- Upright frame member on the opening edge of a cabinet door 459 high. It carries the pull and the magnet's strike plate. One piece must serve left and right doors, the left being the right turned end for end.
- Datum: the door's outer edge, its upper end and its back face. Sizes in mm.
- Door rails: square ends butt on at 38 from the outer edge. Their inner 8 is a bevel falling 30 degrees, which must meet this part's bevel in a mitre. They bring 6 mm dowels at 10 and 26 from each end, 7.5 from the back, standing out 15.
- Panel: 4 thick, front face 8 from the back, edge 40.5 from the outer edge.
- Pull: two M4 threads 128 apart, centred on the height, screwed from behind.
- Strike: 1.5 thick, on the back, 3 mm screws 12 long, at 18 and 34 from the end and 18 in.
- Load: 30 N at the pull.
- Dark-walnut look, indoors. 20,000 a year.

A bevelled MDF moulding wrapped in walnut paper gives the finished face, which is cut only at its notched ends and by the pull's two screw holes. It is 46 mm wide and 15 thick, with a 4.5 mm groove, 6 deep, that holds the panel with a little play. Its two sawn ends, 38 x 15, would show bare MDF at the door's top and bottom when it is open, so I have them stained dark walnut before the frame is glued. The stain is kept off the notches, where the rails are glued on.

At each end I notch away the inner 8 mm so that the rails butt on the flat, and finish the bevel there with a 45-degree mitre. This gives the dowels a square face. Their holes are 16 mm deep and end 22 mm from the outer edge, clear of the strike's screws at 18.

Two 4.5 mm holes pass the pull's screws, 19 mm from the edge, in the middle of the flat. The strike's pilots are drilled at both ends, so the same stile fits either door. They stop 4 mm short of the face.

CAD program (OpenSCAD, mm):

```openscad
// Pull stile, lying along x: mid-height on x = 0, outer edge on y = 0, back on z = 0. Either end may be the upper one.

$fn = 96;

HEIGHT = 559;
BOARD = 15;  // MDF, over its walnut paper
LOWER_RAIL_H = 40;
TOE = 18;
PAD_H = 6;
GAP = 3;
FRAME_W = 46;
BEVEL_W = 8;
BEVEL_ANGLE = 30;
SEAM = 0.8;
GROOVE_W = 4.5;
GROOVE_DEPTH = 6;
GROOVE_LIP = 3.5;
PULL_L = 148;
PULL_LEG = 20;
DOWEL_D = 6;
DOWEL_L = 30;
SPARE = 1;  // at the floor of a dowel's hole
STRIKE_SCREW_L = 12;
PULL_SCREW_D = 4;
STRIKE_PILOT_D = 2;
CLEAR = 0.5;
CATCH_IN = 18;
STRIKE_T = 1.5;
STRIKE_DROPS = [21, 37];
FRAME_DOWELS = [10, 26];
RAIL_Z = PAD_H + TOE;
DECK = RAIL_Z + LOWER_RAIL_H;
CEILING = HEIGHT - BOARD;
SOFFIT = CEILING - BOARD;
MID = (DECK + SOFFIT) / 2;
DOOR_H = SOFFIT - DECK - 2 * GAP;
FLAT_W = FRAME_W - BEVEL_W;
BEVEL_DEPTH = BEVEL_W * tan(BEVEL_ANGLE);
FRAME_SECTION = [
    [0, 0], [FRAME_W, 0], [FRAME_W, BOARD - BEVEL_DEPTH],
    [FLAT_W, BOARD], [SEAM, BOARD], [0, BOARD - SEAM]
];
PULL_PITCH = PULL_L - PULL_LEG;  // the standard 128 mm centres
BOTH = [1, -1];
EPS = 0.01;

PULL_SEATS = [for (s = BOTH) [s * PULL_PITCH / 2, FLAT_W / 2]];

// A length of the frame's moulding, back down, its outer edge on y = 0, grooved for the panel.
module door_member(length) {
    rotate([90, 0, 90])
        linear_extrude(length, center = true)
            difference() {
                polygon(FRAME_SECTION);
                translate([FRAME_W - GROOVE_DEPTH, GROOVE_LIP])
                    square([GROOVE_DEPTH + EPS, GROOVE_W]);
            }
}

module notch() {
    end = DOOR_H / 2;
    shoulder = end - FLAT_W;
    translate([0, 0, -EPS])
        linear_extrude(BOARD + 2 * EPS)
            polygon([
                [shoulder, FLAT_W],
                [end + EPS, FLAT_W],
                [end + EPS, FRAME_W + EPS],
                [shoulder - BEVEL_W - EPS, FRAME_W + EPS]
            ]);
}

module dowel_holes() {
    for (s = BOTH, x = FRAME_DOWELS)
        translate([s * (DOOR_H / 2 - x), FLAT_W + EPS, BOARD / 2])
            rotate([90, 0, 0])
                cylinder(d = DOWEL_D, h = DOWEL_L / 2 + SPARE + EPS);
}

// Its bevel is cut away where the rails butt on, and ends in a mitre.
module door_stile() {
    difference() {
        door_member(DOOR_H);
        notch();
        mirror([1, 0, 0]) notch();
        dowel_holes();
    }
}

module pull_holes() {
    for (p = PULL_SEATS)
        translate([p[0], p[1], -EPS])
            cylinder(d = PULL_SCREW_D + CLEAR, h = BOARD + 2 * EPS);
}

// Pilots for the strike at both ends, so that it serves either door
module strike_pilots() {
    for (s = BOTH, x = STRIKE_DROPS)
        translate([s * (SOFFIT - MID - x), CATCH_IN, -STRIKE_T])
            cylinder(d = STRIKE_PILOT_D, h = STRIKE_SCREW_L + CLEAR);
}

// The two sawn ends, at x = +-DOOR_H / 2, are stained dark walnut
difference() {
    door_stile();
    pull_holes();
    strike_pilots();
}
```
